Ten times a year we need the foot of a linear drive that is bolted onto a vacuum chamber.

Datum is the joint face and its centre. Below is a 100 mm flange with eight M5 bolts on an 86 mm circle, the first at 22.5° from x, and a 4 mm dowel at x = 43 that stands 6 mm out. A bellows' foot, 61.96 mm across, stands 3 mm proud of the joint. The bellows' other end, 45 mm across, must pass through this part from below.

Above stand four 8 mm guide rods at x = ±24, y = ±29, tapped M4 in their ends; a carriage runs on all four. At x = 0, y = 39 a ball screw ends in a 684 bearing, 9 mm across and 4 wide. It must float, since the screw is located at its top. Round it stands a stop sleeve, 14.04 mm outside and 10 inside, with a 0.5 mm chamfer round its foot. It takes up to 480 N when the carriage runs in. Dry air; the vacuum ends at the bellows.

Parallel rods matter most, so this flange is turned from a 6061-T6 slug and then all the seats on its upper side are bored in one set-up on the mill. It is 100 mm across, like its mate, and 21 mm thick. That holds a 6 mm rod seat, 5.5 mm of metal and a counterbore 9.5 mm deep for the M4 screw below each rod.

The 54 mm bore lets the bellows' 45 mm end through. A recess of 62 x 3 mm underneath takes the foot. The dowel's hole is 4.1 mm, so it sets the angle without fighting the foot's fit.

At the screw, a 14 mm seat, 3 mm deep, holds the stop sleeve by a press fit. Inside the sleeve's chamfer its shoulder carries 480 N on 55 mm², about 9 MPa. Below it the bearing's 9 mm seat is 5 mm deep for a 4 mm bearing, which leaves 1 mm of float. A shallow groove runs round the rim.

The part in build123d (millimetres):

```python
"""Rod flange."""

import math
from build123d import *

BREAK = 0.5  # edge breaks and lead-ins
CLEAR = {3: 3.4, 4: 4.5, 5: 5.5, 6: 6.6}  # ISO 273 clearance holes
COUNTERBORE = {3: 6.5, 4: 8, 5: 9.5, 6: 11}
PLAY = 0.1
DOWEL_D, DOWEL_L = 4, 12
DOWEL_PLAY = DOWEL_D + PLAY
DOWEL_DEPTH = DOWEL_L / 2 + 1
FLANGE_D = 100
ROD_FLANGE_T = 21
FLANGE_BREAK = 1
SEAM_WIDE, SEAM_DEPTH = 1.6, 0.8  # the line round the middle of the rod flange
BOLT_CIRCLE = 86
BOLTS = 8
FLANGE_DOWEL = [(BOLT_CIRCLE / 2, 0)]
FLANGE_BORE = 54
BELLOWS_FOOT_D = 62
BELLOWS_FOOT_T = 5
BELLOWS_FOOT_SUNK = 2
ROD_D, ROD_U, ROD_V = 8, 24, 29
RODS = [(u, v) for u in (-ROD_U, ROD_U) for v in (-ROD_V, ROD_V)]
ROD_SEAT = 6
ROD_SCREW_SINK = 9.5
BUFFER_D = 14
BUFFER_SEAT = 3
SCREW_V = 39
STEADY_D = 9
STEADY_B = 4
STEADY_RELIEF = (7.5, 1)
STEADY_SEAT = STEADY_B + 1  # its outer ring floats, so that the screw is located only at its top
LOW = (Align.CENTER, Align.CENTER, Align.MIN)
HIGH = (Align.CENTER, Align.CENTER, Align.MAX)


def polar(r, angle):
    return r * math.cos(math.radians(angle)), r * math.sin(math.radians(angle))


def circle_of(d, count, start=0):
    return [polar(d / 2, start + 360 * k / count) for k in range(count)]


BOLT_HOLES = circle_of(BOLT_CIRCLE, BOLTS, 180 / BOLTS)
SCREW_AT = [(0, SCREW_V)]


def over(points, z):
    return [Location((x, y, z)) for x, y in points]


def under(points, z=0):
    return [Location((x, y, z), (180, 0, 0)) for x, y in points]


def boss(d, z0, z1):
    with Locations((0, 0, z0)):
        Cylinder(d / 2, z1 - z0, align=LOW)


def bore(d, z0, z1):
    with Locations((0, 0, z0)):
        Cylinder(d / 2, z1 - z0, align=LOW, mode=Mode.SUBTRACT)


def holes(places, d, depth):
    with Locations(*places):
        Cylinder(d / 2, depth, align=HIGH, mode=Mode.SUBTRACT)


def sinks(places, d, mouth):
    with Locations(*places):
        Cone(d / 2, mouth / 2, (mouth - d) / 2, align=HIGH, mode=Mode.SUBTRACT)


def seats(places, d, depth):
    """Holes that fit something, each with its lead-in."""
    holes(places, d, depth)
    sinks(places, d, d + 2 * BREAK)


seam = (ROD_FLANGE_T - SEAM_WIDE) / 2, (ROD_FLANGE_T + SEAM_WIDE) / 2
with BuildPart() as flange:
    boss(FLANGE_D, 0, ROD_FLANGE_T)
    chamfer(flange.edges().filter_by(GeomType.CIRCLE), FLANGE_BREAK)
    bore(FLANGE_D, *seam)
    boss(FLANGE_D - 2 * SEAM_DEPTH, *seam)
    seats(over([(0, 0)], ROD_FLANGE_T), FLANGE_BORE, ROD_FLANGE_T)
    seats(under([(0, 0)]), BELLOWS_FOOT_D, BELLOWS_FOOT_T - BELLOWS_FOOT_SUNK)
    holes(under(BOLT_HOLES), CLEAR[5], ROD_FLANGE_T)
    seats(under(FLANGE_DOWEL), DOWEL_PLAY, DOWEL_DEPTH)
    seats(over(RODS, ROD_FLANGE_T), ROD_D, ROD_SEAT)
    holes(under(RODS), CLEAR[4], ROD_FLANGE_T)
    holes(under(RODS), COUNTERBORE[4], ROD_SCREW_SINK)
    seats(over(SCREW_AT, ROD_FLANGE_T), BUFFER_D, BUFFER_SEAT)
    seats(over(SCREW_AT, ROD_FLANGE_T - BUFFER_SEAT), STEADY_D, STEADY_SEAT)
    holes(over(SCREW_AT, ROD_FLANGE_T - BUFFER_SEAT - STEADY_SEAT), *STEADY_RELIEF)

result = flange.part
```
